Liquid that comes back from an outside vessel has to get from a rear port down into the bath. Please design that line.

Datum is the point where its level and upright axes cross, mm. Rearward, the port's socket (9.6 bore, 8 deep) has its bottom at 74. On the way the line passes a 1.2 thick steel wall at 49.5 and is welded there. Downward, it passes a steel floor 10.5 below the datum, also welded. The floor is 1.2 thick, upward from there, and its opening is a slot 12.4 long and 9.7 wide, with its middle 2.7 rearward of the upright axis. Pump and cooling coil leave room down to 110. The lowest working liquid level is about 87 below.

Flow is 10 L/min or more of water, glycol or silicone oil, -30 to 200 °C, below 0.5 bar. The hose may be tugged with 50 N at a point 77 from the tube's centre at the wall. We build 2,000 machines a year with one line each.

One bent tube avoids any joint inside the bath. I take annealed stainless 304, 9.5 × 0.9 mm, which fits the port's socket with 0.05 mm all round for brazing and can be welded to the thin wall and floor.

The bore is 7.7 mm. At 10 L/min the liquid moves at 3.6 m/s. The single bend has a radius of 19 mm, twice the diameter, which a CNC bender forms without wrinkles.

The level leg is 74 mm long to the socket's bottom and is straight where it crosses the wall. The tube crosses the floor within its bend, where the slot leaves about 0.3 mm at each end for the weld to close. The upright leg ends 102.5 mm down. That is about 15 mm under the lowest liquid level, so the return doesn't splash or draw in air, and it stays clear of pump and coil.

A 50 N tug bends the tube at the wall: 50 × 77 / 47.8 mm³ = 81 MPa. Annealed 304 yields at about 200 MPa cold and about 130 MPa at 200 °C, so the tube holds with a margin of 1.6 when hot.

The model, in CadQuery:

```python
"""Return tube."""

import cadquery as cq

PORT_Y = 28
PORT_Z = 502.5
PORT_X = -242
PORT_HEX = 7
PORT_NECK = 6
FLUID_TUBE = (9.5, 0.9, 19)
PUMP_X = -115
PLATE_Z = 390
SOCKET = 8
RETURN_AT = (PUMP_X - 48, PORT_Y, PORT_Z)

PORT_SEAT = PORT_HEX + PORT_NECK - SOCKET
RETURN_PATH = [(0, 0, PLATE_Z + 10 - PORT_Z), (0, 0, 0), (PORT_X + PORT_SEAT - RETURN_AT[0], 0, 0)]
d, wall, radius = FLUID_TUBE

path = (
    cq.Workplane("XZ")
    .moveTo(0, RETURN_PATH[0][2])
    .lineTo(0, -radius)
    .tangentArcPoint((-radius, 0), relative=False)
    .lineTo(RETURN_PATH[2][0], 0)
)

result = (
    cq.Workplane("XY", origin=RETURN_PATH[0])
    .circle(d / 2)
    .circle(d / 2 - wall)
    .sweep(path)
)
```
